- The job: close the underside of a conveyor's steep middle, so that oil dripping from the chains inside can't escape.
- Positions in mm, x from the tail edge and z above the floor.
- Side walls of 3 mm mild steel stand 229 apart, and are cut to suit this part.
- Lower end: meets the boot's floor sheet, which rises at 60°, with the joint's outer corner at x 936, z 298.5.
- Upper end: meets the hatch frame's edge at x 1636, z 1016.
- Magnet bars return inside. Their faces leave the head level at z 1043, turn down round a radius of about 133 centred at x 1425, z 909, then descend at 60°, 16 from the lower joint's outer corner measured square to the slope. Play in the rails lets them come 0.9 nearer.
- Oil must run back to the boot.
- 150 are needed a year.

The returning bars come off the head level and then dive at 60°. A flat sheet between the two joints would clear them too, but it would stand up to 190 further out, and the larger side walls would make the body about 4 kg heavier. So the sheet turns with the bars. I make it in one piece with a single bend of 52° at a knee. A joint there would put a weld at the point nearest the bars.

The lower leg continues the boot's slope. With 3 mm of sheet, the bars' faces pass 13 above it. At the knee, near x 1325 and z 972, about 12 remains.

From the knee the upper leg climbs at 8° to the hatch frame. That slope is enough to send dripping oil back toward the boot.

The material is S235 sheet, laser cut and bent on the brake to an inside radius of 3. Its 3 mm matches the side walls, to which both long edges are welded. The flat blank is about 1.09 m long.

The part in CadQuery (millimetres):

```python
"""Incline back."""

from math import atan2, cos, radians, sin, tan
import cadquery as cq

INFEED_Z, CROWN_Z = 140, 1283
TAIL_WALL_X, INFEED_L = 25, 394
INCLINE = 60  # degrees: the rise
LOWER_R, UPPER_R = 457, 508
BODY_W, BODY_DEPTH, WALL = 235, 140, 3
KNEE_Z, CHIN_Z = 972, 1016

SLOPE = radians(INCLINE)
INCLINE_L = (CROWN_Z - INFEED_Z - (LOWER_R + UPPER_R) * (1 - cos(SLOPE))) / sin(SLOPE)
CROWN_X = TAIL_WALL_X + INFEED_L + (LOWER_R + UPPER_R) * sin(SLOPE) + INCLINE_L * cos(SLOPE)
INNER_W = BODY_W - 2 * WALL
BOOT_SEAM = (
    TAIL_WALL_X + INFEED_L + (LOWER_R + BODY_DEPTH) * sin(SLOPE),
    INFEED_Z + LOWER_R - (LOWER_R + BODY_DEPTH) * cos(SLOPE),
)
HEEL_X = BOOT_SEAM[0] - BOOT_SEAM[1] / tan(SLOPE)
KNEE = (HEEL_X + KNEE_Z / tan(SLOPE), KNEE_Z)
HALF = WALL / 2

# The middle line of the sheet turns at BEND and ends at CHIN
BEND = (KNEE[0] - HALF * tan(SLOPE / 2), KNEE_Z + HALF)
CHIN = (CROWN_X, CHIN_Z + HALF)
CHIN_SLOPE = atan2(CHIN[1] - BEND[1], CHIN[0] - BEND[0])


def across(point, heading, rise):
    """The point moved by rise to the left of the heading."""
    return point[0] - rise * sin(heading), point[1] + rise * cos(heading)


MITRE = (SLOPE + CHIN_SLOPE) / 2
MITRE_HALF = HALF / cos((SLOPE - CHIN_SLOPE) / 2)
INSIDE = across(BEND, MITRE, -MITRE_HALF)
OUTSIDE = across(BEND, MITRE, MITRE_HALF)

back = (
    cq.Workplane("XZ")
    .polyline([
        BOOT_SEAM,
        INSIDE,
        across(CHIN, CHIN_SLOPE, -HALF),
        across(CHIN, CHIN_SLOPE, HALF),
        OUTSIDE,
        across(BOOT_SEAM, SLOPE, WALL),
    ])
    .close()
    .extrude(INNER_W / 2, both=True)
)

# bent to an inside radius of the sheet's thickness
back = (
    back.edges("|Y")
    .edges(cq.selectors.NearestToPointSelector((INSIDE[0], 0, INSIDE[1])))
    .fillet(WALL)
)
back = (
    back.edges("|Y")
    .edges(cq.selectors.NearestToPointSelector((OUTSIDE[0], 0, OUTSIDE[1])))
    .fillet(2 * WALL)
)

result = back
```
